This is the main deck of a small racing quadcopter; everything else bolts to it. We need 3,000 a year. Take the craft's centre as datum, x to the nose.

- Eight standoffs, 5 mm across, stand on top at (72, ±15.75), (±30, ±17.5) and (-72, ±13). M3 x 8 screws enter their 8 mm deep threads from below.
- Four arms lie underneath, 53.5 degrees either side of the nose and tail. Each is held by an M3 screw at 37 mm radius and another on a 30.5 mm square, which also carries the circuit boards. All eight screw into press nuts with 4.2 mm shanks, 0.9 mm long.
- Two upright camera plates, 2 mm thick, stand at y ±14.9. Each has tabs 5 mm long, centred at x 38.25 and 63.75.

At full thrust each arm pries with about 75 N at its outer screw and 60 N at its inner one. Live circuit boards sit just above. Keep it cheap.

A flat deck with holes needs no tooling, so I rout it from phenolic laminate. That is cheap and insulates under the boards. At 2 mm it holds the nuts' 0.9 mm shanks and leaves 6 mm of each M3 x 8 screw in its standoff.

The outline follows the loads. It is 162 mm long, with a 4.1 mm radius lobe round each standoff. Four wider lobes reach 43.5 mm out along the arms, which leaves 4.4 mm of laminate beyond each outer nut hole.

The camera plates' slots are 5.25 x 2.25 mm, so the tabs have 0.25 mm of play. A round cutter can't leave square inside corners, so each corner has a 1.2 mm relief. The edge swells beside the slots to keep about 2 mm of wall at these reliefs, and draws in between the slots. There is also a 9.5 mm hole at the nose.

The model, in build123d:

```python
"""Bottom plate."""

from math import asin, atan2, cos, hypot, radians, sin
from build123d import *

ARM_ANGLE = 53.5
DECK_T = 2
SIDE_T = 2
M3_HOLE = 3.2
PRESS_NUT_HOLE = 4.2
NOSE_POST, MID_POST, TAIL_POST = (72, 15.75), (30, 17.5), (-72, 13)
POST_LOBE = 4.1
STACK = 30.5  # standard 30.5 x 30.5 M3 board pattern
ARM_SCREW_R = 37
CORNERS = [(1, -1), (-1, -1), (-1, 1), (1, 1)]  # front right, rear right, rear left, front left
POSTS = [(x, s * y) for x, y in (NOSE_POST, MID_POST, (-MID_POST[0], MID_POST[1]), TAIL_POST) for s in (-1, 1)]
STACK_HOLES = [(sx * STACK / 2, sy * STACK / 2) for sx, sy in CORNERS]
NOSE_HOLE_X, NOSE_HOLE_D = 68.3, 9.5
TAB_L = 5
TAB_X = 12.75
TAB_PLAY = 0.25
DOGBONE_D = 1.2
CAMERA_X = 51
PIVOT_Y = 13.9
SIDE_Y = PIVOT_Y + SIDE_T / 2


def belt(wheels):
    """The face inside a belt that runs anticlockwise round wheels (x, y, r); a negative r presses in from outside."""
    runs = []
    for (x0, y0, r0), (x1, y1, r1) in zip(wheels, wheels[1:] + wheels[:1]):
        way = atan2(y1 - y0, x1 - x0) - asin((r1 - r0) / hypot(x1 - x0, y1 - y0))
        runs.append(((x0 + r0 * sin(way), y0 - r0 * cos(way)), (x1 + r1 * sin(way), y1 - r1 * cos(way)), (cos(way), sin(way))))
    with BuildSketch(mode=Mode.PRIVATE) as sketch:
        with BuildLine():
            for (start, end, way), following in zip(runs, runs[1:] + runs[:1]):
                Line(start, end)
                TangentArc(end, following[0], tangent=way)
        make_face()
    return sketch.sketch


def both_sides(left):
    """The wheels of the left half, nose to tail, followed by those of the right half."""
    return left + [(x, -y, r) for x, y, r in reversed(left) if y]


def both_ends(front):
    """The wheels of the front left quarter, followed by those of the rear left one."""
    return front + [(-x, y, r) for x, y, r in reversed(front) if x]


def on_arm(along, across=0, corner=(1, 1)):
    """The place along an arm's axis and across it, toward the frame's y axis."""
    a = radians(ARM_ANGLE)
    return corner[0] * (along * cos(a) - across * sin(a)), corner[1] * (along * sin(a) + across * cos(a))


ARM_SCREWS = [on_arm(ARM_SCREW_R, 0, corner) for corner in CORNERS]
TAB_SLOTS = [(CAMERA_X + sx * TAB_X, sy * SIDE_Y) for sx, sy in CORNERS]
DOGBONES = [(x + sx * (TAB_L + TAB_PLAY) / 2, y + sy * (SIDE_T + TAB_PLAY) / 2) for x, y in TAB_SLOTS for sx, sy in CORNERS]
CAMERA_BAY = [(*NOSE_POST, POST_LOBE), (68, 21.8, -3), (61.5, 15.7, 3), (56.5, 20.9, -4), (45.5, 20.9, -4), (40.5, 15.7, 3), (35.9, 21.7, -3)]
TAIL_BAY = [(-36.6, 20.3, -3), (-65.6, 16.9, -3), (*TAIL_POST, POST_LOBE)]
ARM_LOBE = [(*on_arm(39.5, -3.4), 4), (*on_arm(39.5, 3.4), 4)]
BOTTOM_OUTLINE = both_sides([(77.3, 2.3, 4), (80.3, 12.3, -4.3), *CAMERA_BAY, *both_ends([(*MID_POST, POST_LOBE), (30.2, 23.8, -2), *ARM_LOBE, (0, 26, -5.5)]),
                             *TAIL_BAY, (-79.5, 9.6, -3), (-77, 2.3, 3.5)])


def tab_slots():
    with BuildSketch(mode=Mode.PRIVATE) as sketch:
        with Locations(TAB_SLOTS):
            Rectangle(TAB_L + TAB_PLAY, SIDE_T + TAB_PLAY)
        with Locations(DOGBONES):
            Circle(DOGBONE_D / 2)
    return sketch.sketch


with BuildPart() as part:
    extrude(belt(BOTTOM_OUTLINE), DECK_T)
    extrude(tab_slots(), DECK_T, mode=Mode.SUBTRACT)
    with Locations((NOSE_HOLE_X, 0)):
        Hole(NOSE_HOLE_D / 2)
    with Locations(POSTS):
        Hole(M3_HOLE / 2)
    with Locations(ARM_SCREWS + STACK_HOLES):
        Hole(PRESS_NUT_HOLE / 2)

result = part.part
```
